A rotor blade's root, 20 mm thick and 44 mm wide, sits in the middle of a fork that is 30 mm wide inside, with flat cheeks that are 32 mm wide and end 15 mm beyond the blade bolt's axis. Something must fill the space on each side of the root, round a steel bush of 13.9 mm diameter that runs from cheek to cheek and takes the blade's 8.4 kN pull. The filler passes flapping moments of up to 50 N m from root to cheeks, and turns against the cheek when the blade is folded by hand. It lives outdoors in spray mist. There are two blades to a machine, and 800 pieces are needed a year.

Since the bush takes the pull, this ring has only to fill a gap and spread a moment. The gap is (30 - 20) / 2 = 5 mm, and that is its thickness.

An outside diameter of 30 mm gives the moment a broad base, and is the most that the cheeks can back. With one half of each ring pressed, 50 N m over a section modulus of 2,525 mm³ gives about 20 MPa. 7075 bears that without denting, so the blade doesn't work loose in its fork.

The 14 mm bore has 0.1 mm of play on the bush, enough for a film of adhesive. Faces must be flat and parallel, since both rings of a blade set its height in the fork. Turning and parting off from bar gives that at low cost.

CAD program (FreeCAD, mm):

```python
"""Root spacer."""

import FreeCAD as App
import Part
from FreeCAD import Vector

BUSH_D = 14
ROOT_SPACER_D, ROOT_SPACER_T = 30, 5

d = ROOT_SPACER_D
bore = BUSH_D
length = ROOT_SPACER_T

piece = Part.makeCylinder(d / 2, length)
piece = piece.cut(Part.makeCylinder(bore / 2, length))

result = piece
Part.show(result)
```
